Two small servos lie across the robot's forearm, and each drives a toothed belt along it. This part holds a servo to the forearm's side wall and lets the fitter tension the belt by shifting the servo at least 1.5 mm either way along the arm. 1,000 a year.

Take the wall's outer face as zero. The wall has a 48 mm square window for the servo's body, and four M4 threads round it, 36 mm apart along the arm and 62 across. The servo has a 40 mm square face at zero, a 30 mm spigot 2 mm high and four M4 threads on a 46 circle. Its pulley starts 8 mm out, and the belt's inner edge runs 10 mm out, over some of the screws.

The belt's working pull is 35 N and the servo weighs 0.65 kg. It's dry under the cover.

A flat plate on the outside of the wall does it, with the servo hanging through the window behind. It is laser-cut from 4 mm S235 and zinc plated, with no machining.

The belt sets the thickness. An M4 cap screw's head is 4 mm high, so on a 4 mm plate it ends 8 mm out and stays 2 mm under the belt. That is still plenty for 35 N and the servo's weight.

The four wall screws pass through slots, 8.5 x 4.5 mm, that run along the arm and give a little over 2 mm each way. The servo's body has 4 mm of room in the window on each side, so it never touches.

At 56 x 76 mm the plate still covers the window's edges when it is shifted. A 30.3 mm hole takes the spigot, and four 4.5 mm holes take the servo's own screws.

The model, in CadQuery:

```python
"""Servo plate."""

import cadquery as cq

CLEAR = {3: 3.4, 4: 4.5, 5: 5.5, 6: 6.6, 8: 9, 10: 11}
PLATE_SIZE, PLATE_T, PLATE_SCREWS, PLATE_SLOT, PLATE_BORE = (56, 76, 4), 4, (36, 62), 8.5, 30.3
SERVO_PCD = 46

width, height, corner_radius = PLATE_SIZE

plate = (
    cq.Workplane("XY")
    .box(width, height, PLATE_T, centered=(True, True, False))
    .edges("|Z")
    .fillet(corner_radius)
    .faces(">Z")
    .workplane(origin=(0, 0, 0))
    .hole(PLATE_BORE)
    .faces(">Z")
    .workplane(origin=(0, 0, 0))
    .rarray(*PLATE_SCREWS, 2, 2)  # slots to tension the belt
    .slot2D(PLATE_SLOT, CLEAR[4])
    .cutThruAll()
    .faces(">Z")
    .workplane(origin=(0, 0, 0))
    .polarArray(SERVO_PCD / 2, 45, 360, 4)
    .hole(CLEAR[4])
)

result = plate
```
